- Holds one hub-motor wheel of a mobile robot and lets it move 10 mm up and 10 mm down.
- Datum: axle centre, and the tyre's inner face; all positions at mid-travel.
- Axle: Ø15 with two upright flats 12 mm apart, from 5 to 25 mm inboard, then an M12 thread to 44 mm. A Ø20 sleeve on it ends 6 mm inboard and is clamped against this part.
- Guides: two upright Ø12 rods, 96 mm apart, 20 mm inboard, each with two ball bushes 21 x 30 mm rated 410 N.
- Spring: Ø24, midway between the rods, its foot 30 mm above the axle, 178 N.
- Base plate: top 8 mm above the axle, with a gap at least 56 mm wide round it. This part lands on the plate at full droop.
- A bridge lies 100 mm above the axle.
- Tyre, with the wheel pushed fully up: 300 N of load and 171 N of thrust at the floor, 70 mm below the axle and 22 mm outboard; motor torque 12 N m.
- 1,000 a year.

The bushes decide the height. Thrust at the floor tries to pitch the carrier, and only the spacing of the bushes on each rod resists it. I make the posts 70 mm tall, which puts the bush centres 38 mm apart. Pitch, side moment and thrust then add up to about 380 N on the worst bush.

Both bushes of a rod share one 21.02 mm bore, machined from the top in one set-up, so they line up. A 2 mm floor with a 14 mm hole stops the lower one. The posts are 28 mm wide, leaving 3.5 mm of wall.

A 16 mm beam joins the posts. Its underside is 18 mm above the axle, so it meets the plate after 10 mm of droop. A recess 25 mm wide and 4 mm deep centres the spring.

Below hangs a 40 mm lobe with an eye 12.1 mm across its flats for the motor's torque. It is thinned to 19.8 mm so that washer and nut fit on the thread. I mill it from 6061-T6 bar, since 1,000 a year doesn't call for a casting tool.

CAD program (build123d, mm):

```python
"""Wheel carrier. Origin: the axle's centre at the tyre's inner face; y points up, z outboard."""

import math
from build123d import *

WHEEL_D = 140
WHEEL_X = 190  # inner face of the tyre
CASTER_H = 70
BEARING = (15, 35, 11)  # 6202, in the wheel's hub; only its bore counts here, as the axle's diameter
AXLE_FLATS = 12
GUIDE_X = 170
TRAVEL = 10  # each way
ROD = (12, 92, 96)  # diameter, length, pitch
LINEAR_BUSH = (21, 30)  # LM12UU, rated 410 N; the worst one carries about 380 N
CARRIER_T = 28
CARRIER_LOBE = (40, 17, 16)  # round the axle: width, length below it, corner
CARRIER_POST = (28, 70)  # round each rod: width, height
CARRIER_BEAM = 16
CARRIER_R = 9
CARRIER_FLOOR = (2, 14)  # under the lower bush: thickness, hole for the rod
EYE = (19.8, 15)  # the lobe is thinned for the axle's nut: to this thickness, up to this height
SPRING_SEAT = (25, 4)
CHASSIS_T = 8
CHASSIS_Z = CASTER_H + CHASSIS_T


def at(point, way=(0, 0, 1)):
    """The place at a point whose z axis points that way."""
    return Plane(origin=point, z_dir=way).location


SIDES = (-1, 1)


def outline(corners, inset=0):
    """A face through corners (x, y, radius), counter-clockwise, drawn in by inset all round."""
    points = [Vector(c[0], c[1]) for c in corners]
    arcs = []
    for k, corner in enumerate(corners):
        a = (points[k] - points[k - 1]).normalized()
        b = (points[(k + 1) % len(points)] - points[k]).normalized()
        turn = math.atan2(a.cross(b).Z, a.dot(b))
        left = Vector(-a.Y - b.Y, a.X + b.X).normalized()
        point = points[k] + left * (inset / math.cos(turn / 2))
        radius = max(corner[2] - inset * math.copysign(1, turn), 0.5) if corner[2:] and corner[2] else 0
        run = radius * math.tan(abs(turn) / 2)
        crest = point + left * math.copysign(radius / math.cos(turn / 2) - radius, turn)
        arcs.append((point - a * run, crest, point + b * run))
    edges = []
    for (start, crest, end), following in zip(arcs, arcs[1:] + arcs[:1]):
        if (end - start).length > 1e-6:
            edges.append(Edge.make_three_point_arc(start, crest, end))
        edges.append(Edge.make_line(end, following[0]))
    return Face(Wire(edges))


ROD_Z = GUIDE_X - WHEEL_X
CARRIER_FACES = (ROD_Z - CARRIER_T / 2, ROD_Z + CARRIER_T / 2)
EYE_FACE = CARRIER_FACES[1] - EYE[0]
CARRIER_LOW = CHASSIS_Z + TRAVEL - WHEEL_D / 2
CARRIER_SADDLE = CARRIER_LOW + CARRIER_BEAM
CARRIER_TOP = CARRIER_LOW + CARRIER_POST[1]
CARRIER_BORE = LINEAR_BUSH[0] + 0.02  # H7: the bushes are bonded in


def axle_eye():
    """The hole in the carrier that takes the motor's reaction on the axle's flats."""
    with BuildSketch() as eye:
        Circle(BEARING[0] / 2 + 0.5)
        Rectangle(AXLE_FLATS + 0.1, 30, mode=Mode.INTERSECT)
        fillet(eye.vertices(), 3.2)
    return eye.sketch


def carrier_outline():
    """A beam with a post at each end, and under it the lobe for the axle."""
    (width, below, corner), inner, outer = CARRIER_LOBE, (ROD[2] - CARRIER_POST[0]) / 2, (ROD[2] + CARRIER_POST[0]) / 2
    right = [(width / 2, -below, corner), (width / 2, CARRIER_LOW, CARRIER_R), (outer, CARRIER_LOW, 2), (outer, CARRIER_TOP, 2), (inner, CARRIER_TOP, 2),
             (inner, CARRIER_SADDLE, CARRIER_R)]
    return outline(right + [(-x, y, r) for x, y, r in reversed(right)])


with BuildPart() as carrier:
    with BuildSketch(Plane.XY.offset(CARRIER_FACES[0])):
        add(carrier_outline())
        add(axle_eye(), mode=Mode.SUBTRACT)
    extrude(amount=CARRIER_T)
    with Locations((0, EYE[1], EYE_FACE)):
        Box(ROD[2], ROD[2], CARRIER_T, align=(Align.CENTER, Align.MAX, Align.MAX), mode=Mode.SUBTRACT)
    with Locations(*[at((k * ROD[2] / 2, CARRIER_TOP, ROD_Z), (0, 1, 0)) for k in SIDES]):
        CounterBoreHole(CARRIER_FLOOR[1] / 2, CARRIER_BORE / 2, CARRIER_POST[1] - CARRIER_FLOOR[0])
    with Locations(at((0, CARRIER_SADDLE, ROD_Z), (0, 1, 0))):
        Hole(SPRING_SEAT[0] / 2, SPRING_SEAT[1])

result = carrier.part
```
